Two folding blades have to be held under a motor. Zero is the motor's lower face, depths go down.

The motor offers two M3 threads 12 mm apart and a centring head, 5.95 mm across and 1.5 deep. Each blade has a root 14 mm wide and 4.5 thick with a round end, and a 5.1 mm hole that must sit 17 mm from the motor's axis. On top of each root goes a wave washer, 10 mm across, which gives 40 N when pressed to 0.5 mm; below it a 0.5 mm thrust washer. A flat 2 mm plate closes the whole from below with M3 screws.

The blades must turn freely enough to pull themselves straight, fold by at least 90 degrees either way, and then stop. At 4,500 rpm each pulls outward with 300 N; thrust is 18.5 N and torque 0.46 N m. We build 1,600 a year.

The closing screws must be tight while the blades stay free, so the hub, not the blade, has to carry the clamp. I mill hub, studs and centre boss from one piece of 6061-T6.

The bar is 3 mm thick. Boss and studs reach down to 8.1 mm: bar, 4.5 mm root, 0.5 mm washer and 0.1 mm of play. The plate is drawn onto them and never squeezes a blade. A recess 0.4 mm deep round each stud, with the play, leaves the wave washer its 0.5 mm.

The studs are 4.9 mm with an M3 thread inside. A stud alone takes 300 N x 2.75 mm / 9.9 mm3 = 83 MPa, and the plate steadies its end.

The boss is 19.5 x 14 mm and clears the round blade ends by 0.25 mm. Its rounded corners stop the blade's neck at 93 degrees. A 6 mm bore centres the hub on the motor.

CAD program (OpenSCAD, mm):

```openscad
// Propeller hub.

$fn = 96;

CLEAR = 3.2;
WASHER = 0.5;
HUB_W = 14;
HUB_H = 3;
HUB_BOSS = 19.5;
HUB_CORNER = 2;
HUB_PILOT = 6;
HUB_SCREWS = 12;
BLADE_PIVOT = 17;
ROOT_H = 4.5;
// each blade turns on a stud of the hub; its wave washer lies in a recess round the stud
STUD_D = 4.9;
BLADE_PLAY = 0.1;
RECESS_D = 10.2;
RECESS_H = WASHER - BLADE_PLAY;
HUB_DEPTH = HUB_H + BLADE_PLAY + ROOT_H + WASHER;
HUB_HOLES = [-HUB_SCREWS / 2, HUB_SCREWS / 2];
BLADE_BOLTS = [BLADE_PIVOT, -BLADE_PIVOT];
eps = 0.01;

module bar() {
    hull()
        for (x = BLADE_BOLTS)
            translate([x, 0]) circle(d = HUB_W);
}

module boss() {
    hull()
        for (x = [-1, 1], y = [-1, 1])
            translate([x * (HUB_BOSS / 2 - HUB_CORNER), y * (HUB_W / 2 - HUB_CORNER)])
                circle(r = HUB_CORNER);
}

module studs() {
    for (x = BLADE_BOLTS)
        translate([x, 0]) circle(d = STUD_D);
}

module hole(d) {
    translate([0, 0, -HUB_DEPTH - eps])
        cylinder(d = d, h = HUB_DEPTH + 2 * eps);
}

difference() {
    union() {
        difference() {
            translate([0, 0, -HUB_H]) linear_extrude(HUB_H) bar();
            for (x = BLADE_BOLTS)
                translate([x, 0, -HUB_H - eps])
                    cylinder(d = RECESS_D, h = RECESS_H + eps);
        }
        translate([0, 0, -HUB_DEPTH])
            linear_extrude(HUB_DEPTH) {
                boss();
                studs();
            }
    }
    hole(HUB_PILOT);
    for (x = HUB_HOLES)
        translate([x, 0, 0]) hole(CLEAR);
    for (x = BLADE_BOLTS)
        translate([x, 0, 0]) hole(3);
}
```
